Each rotor pod of a small quadcopter has its reduction gears under its floor, open to grass and grit. This part closes them in and lets cooling air through to the motor. Datum: rotor axis and underside of the floor.

- Floor outline: radius 12.8 mm about the axis, joined by radius 7.5 mm about a point 13.6 mm inboard. The part should continue it.
- Large gear: 11.0 mm tip radius, lower face 2.6 mm below the floor.
- Pinion: 12.65 mm inboard, 2.4 mm tip radius, reaching 3.5 mm down.
- Two lugs, 1 mm deep, with outer faces on a 6.4 mm radius about the 13.6 mm point, can locate the part.
- Screw points: a 1.9 mm through hole 14.4 mm outboard, and a 1.35 mm pilot, 5.2 mm deep, 18.8 mm inboard.
- Air enters the pod by three 7 mm holes at radius 7.8 mm.
- Removable; 0 to 40 degrees C; 400,000 a year.

The cover carries only the grip of its screws, so it is as thin and light as it can be moulded reliably: a 1 mm ABS cup, 4 mm deep, that follows the pod's outline.

Its inner floor lies 3 mm below the pod, 0.4 mm under the large gear. The pinion hangs lower. Deepening the whole cup for it would add height and mass everywhere, so only a small blister goes down, to 4.9 mm, again with 0.4 mm under the pinion.

The hollow fits round the two lugs, which locates the cover's inboard end sideways before the screws go in. It can still turn a little about them, until the screws fix it. Outboard, a 1 mm ear takes one screw. Inboard, a boss stands up to the pod's floor, so that the second screw doesn't bend the cup. Both holes are countersunk.

Five slots of 5.5 x 2.4 mm let air in below the gear. The sides have 2 degrees of draft, and every hollow and slot opens along the rotor axis, so the mould needs no slides.

The part in CadQuery (millimetres):

```python
"""Gear cover. Z is the rotor axis, upward; the underside of the pod's floor lies at Z = -9 (DECK), and inboard is -X."""

import math
import cadquery as cq

COVER_WALL = 1
DRAFT = 1
DECK = -9
LOBE_AT, LOBE_R, DRUM_R = 13.6, 7.5, 12.8  # the motor lobe lies inboard of the shaft
RIB_AT, RIB_D = 14.4, 4.4  # screw rib at the pod's tip
CLEAR_D = 1.9
SUNK_HEAD_D = 3
BOSS_D = 3.6
MODULE = 0.4
PINION_TEETH = 9
SPUR_TEETH = 54
MESH_GAP = 0.05  # keeps the teeth free when the moulded centres come out close
CENTRES = MODULE * (PINION_TEETH + SPUR_TEETH) / 2 + MESH_GAP
COVER_Z, COVER_SCREW_AT, EAR_T = -13, 18.8, 1
PINION_ROOM_R, BLISTER_R, BLISTER_Z = 2.8, 3, -13.9
COVER_SLOT = (5.5, 2.4)


def slope(degrees):
    return math.tan(math.radians(degrees))


def post(d, z0, z1, draft=DRAFT):
    """A round post that is d across at z1 and widens by the draft toward its foot at z0."""
    return turned([(0, z0), (d / 2 + abs(z1 - z0) * slope(draft), z0), (d / 2, z1), (0, z1)])


def bore(d, z0, z1, lead):
    """The room of a hole with its chamfered mouth at z0 and its end, d across, at z1."""
    return turned([(0, z0), (d / 2 + lead, z0), (d / 2, z0 + lead), (d / 2, z1), (0, z1)])


def turned(profile):
    """The outline (radius, z) revolved about Z."""
    return cq.Workplane("XZ").polyline(profile).close().revolve(360, (0, 0, 0), (0, 1, 0))


COVER_SCREWS = [(RIB_AT, 0, DECK - EAR_T), (-COVER_SCREW_AT, 0, COVER_Z)]


def pinion_room():
    """The hollow of the blister that shuts in the pinion."""
    return post(2 * PINION_ROOM_R - 0.2, COVER_Z + COVER_WALL, BLISTER_Z + COVER_WALL, 10 * DRAFT)


drum = post(2 * DRUM_R - 0.3, DECK, COVER_Z, 2 * DRAFT)
lobe = post(2 * LOBE_R - 0.3, DECK, COVER_Z, 2 * DRAFT).translate((-LOBE_AT, 0, 0))
cover = drum.union(lobe).faces("<Z").edges().fillet(0.6)

ear = cq.Workplane("XY", origin=(RIB_AT - 1.5, 0, DECK)).slot2D(RIB_D + 3, RIB_D).extrude(-EAR_T)
cover = cover.union(ear)

for at, radius in ((0, DRUM_R), (-LOBE_AT, LOBE_R)):
    hollow = post(2 * (radius - COVER_WALL) - 0.2, DECK, COVER_Z + COVER_WALL, 2 * DRAFT)
    cover = cover.cut(hollow.translate((at, 0, 0)))

cover = cover.union(post(BOSS_D + 0.2, COVER_Z + COVER_WALL, DECK).translate((-COVER_SCREW_AT, 0, 0)))
for place in COVER_SCREWS:
    cover = cover.cut(bore(CLEAR_D, 0, DECK - COVER_Z, (SUNK_HEAD_D - CLEAR_D) / 2).translate(place))

blister = turned([(0, COVER_Z), (PINION_ROOM_R + COVER_WALL, COVER_Z), (BLISTER_R, BLISTER_Z), (0, BLISTER_Z)])
cover = cover.union(blister.translate((-CENTRES, 0, 0)))
cover = cover.cut(pinion_room().translate((-CENTRES, 0, 0)))

cooling_slots = (
    cq.Workplane("XY", origin=(0, 0, COVER_Z))
    .polarArray(7, 0, 360, 5)
    .slot2D(*COVER_SLOT)
    .extrude(COVER_WALL)
)
cover = cover.cut(cooling_slots)

result = cover
```
